Between a small gearmotor and a lift screw, an intermediate gear bridges the distance and also signals its own turns.

- It runs on a fixed 4 mm steel pin, greased, at up to 133 rpm. Axial room is 6.9 mm.
- It meshes with an acetal pinion of 14 teeth at 17.5 mm from the pin, and an acetal wheel of 28 teeth at 24.5 mm. Both are module 1, 20 degrees, with a profile shift of +0.2.
- The pinion slides into mesh from above, unseen.
- Peak torque at the pinion is 0.15 N m.
- A Hall sensor sits about 3.6 mm above the gear and 7 to 8 mm off the pin's axis. It needs one pulse a turn from a magnet of 4 mm diameter and 2 mm thickness.
- 60,000 pieces a year.

The centre distances fix the tooth count: 17.5 and 24.5 mm at module 1 leave 21 teeth. A profile shift of -0.2 balances the neighbours' +0.2, so both distances stay standard.

Both neighbours are acetal, so this gear is moulded in PA6; the two plastics wear less on each other than acetal on itself. Peak tooth force is 0.15 / 0.007 = 21 N. The pin carries twice that, about 1.7 MPa over its 4 mm width and the gear's 6.5 mm length.

The upper 1 mm of each tooth narrows to a point, so the pinion finds the gaps as it comes down.

The magnet's pocket opens upward, 5.8 mm off the axis, 4.2 mm wide and 2 mm deep. A ring-shaped relief, 3.3 mm deep, thins the gear from below and leaves a 1.2 mm floor under the pocket.

The part in FreeCAD (millimetres):

```python
"""Idler."""

import math
import FreeCAD as App
import Part
from FreeCAD import Vector

MODULE, PRESSURE_ANGLE, BACKLASH, SHIFT = 1.0, 20.0, 0.3, 0.2
IDLER_TEETH = 21
GEAR_Z, GEAR_W = 9.9, 6.5
TOOTH_POINT, POINT_THICKNESS = 1.0, 0.15  # the ends that slide into mesh are pointed over this length, to this share of their thickness
DOWEL_D = 4.0
PULSE_MAGNET, PULSE_R = (4.0, 2.0), 5.8


def slope(degrees):
    return math.tan(math.radians(degrees))


def polar(radius, degrees, z):
    return Vector(radius * math.cos(math.radians(degrees)), radius * math.sin(math.radians(degrees)), z)


def post(at, d, z0, z1, angle=0.0):
    """A round boss or hole of diameter d at z0, which widens toward z1 by angle."""
    base, axis, height = Vector(*at, z0), Vector(0, 0, 1 if z1 > z0 else -1), abs(z1 - z0)
    if angle:
        return Part.makeCone(d / 2, d / 2 + height * slope(angle), height, base, axis)
    return Part.makeCylinder(d / 2, height, base, axis)


def lead_in(at, d, z, way, size=0.4):
    """The chamfer at the mouth z of a hole that opens toward way."""
    return post(at, d - 0.2, z - way * (size + 0.1), z + way * 0.01, 45)


def profile(points):
    """A half section (radius, z) for a revolve."""
    corners = [Vector(x, 0, z) for x, z in points]
    return Part.Face(Part.makePolygon(corners + corners[:1]))


def gear_wire(teeth, shift, z, thickness=1.0):
    """An involute outline with a tooth on +X; its teeth keep that share of their thickness."""
    pitch, alpha = MODULE * teeth / 2, math.radians(PRESSURE_ANGLE)
    base, tip, root = pitch * math.cos(alpha), pitch + MODULE * (1 + shift), pitch - MODULE * (1.25 - shift)
    half = (MODULE * (math.pi / 2 + 2 * shift * math.tan(alpha)) - BACKLASH / 2) / (2 * pitch) + math.tan(alpha) - alpha
    start = max(base, root + 0.1)
    radii = [start + (tip - start) * (k / 5) ** 1.6 for k in range(6)]
    flank = [(r, thickness * math.degrees(half - math.tan(math.acos(base / r)) + math.acos(base / r))) for r in radii]
    foot, step, edges = flank[0][1] + math.degrees(0.12 / root), 360 / teeth, []
    for k in range(teeth):
        up = [polar(r, k * step - a, z) for r, a in flank]
        down = [polar(r, k * step + a, z) for r, a in reversed(flank)]
        rise, fall = Part.BSplineCurve(), Part.BSplineCurve()
        rise.interpolate(up)
        fall.interpolate(down)
        foot_up, foot_down = polar(root, k * step - foot, z), polar(root, k * step + foot, z)
        curves = [Part.LineSegment(foot_up, up[0]), rise, Part.LineSegment(up[-1], down[0]),
                  fall, Part.LineSegment(down[-1], foot_down),
                  Part.LineSegment(foot_down, polar(root, (k + 1) * step - foot, z))]
        edges += [curve.toShape() for curve in curves]
    return Part.Wire(edges)


def gear_blank(teeth, shift, pointed, square):
    """Its teeth run from a pointed end to a square one."""
    full = pointed + math.copysign(TOOTH_POINT, square - pointed)
    sections = [gear_wire(teeth, shift, pointed, POINT_THICKNESS), gear_wire(teeth, shift, full), gear_wire(teeth, shift, square)]
    return Part.makeLoft(sections, True, True)


top, rim = GEAR_Z + GEAR_W, MODULE * IDLER_TEETH / 2 - 3.4
gear = gear_blank(IDLER_TEETH, -SHIFT, top, GEAR_Z)
groove = profile([(4.2, GEAR_Z), (4.4, GEAR_Z + 3.3), (rim - 0.2, GEAR_Z + 3.3), (rim, GEAR_Z)])
gear = gear.cut(groove.revolve(Vector(0, 0, 0), Vector(0, 0, 1), 360))
gear = gear.cut(post((0, 0), DOWEL_D + 0.2, GEAR_Z, top))
gear = gear.cut(lead_in((0, 0), DOWEL_D + 0.2, GEAR_Z, -1, 0.3))
gear = gear.cut(post((0, PULSE_R), PULSE_MAGNET[0] + 0.2, top, top - PULSE_MAGNET[1]))

result = gear
Part.show(result)
```
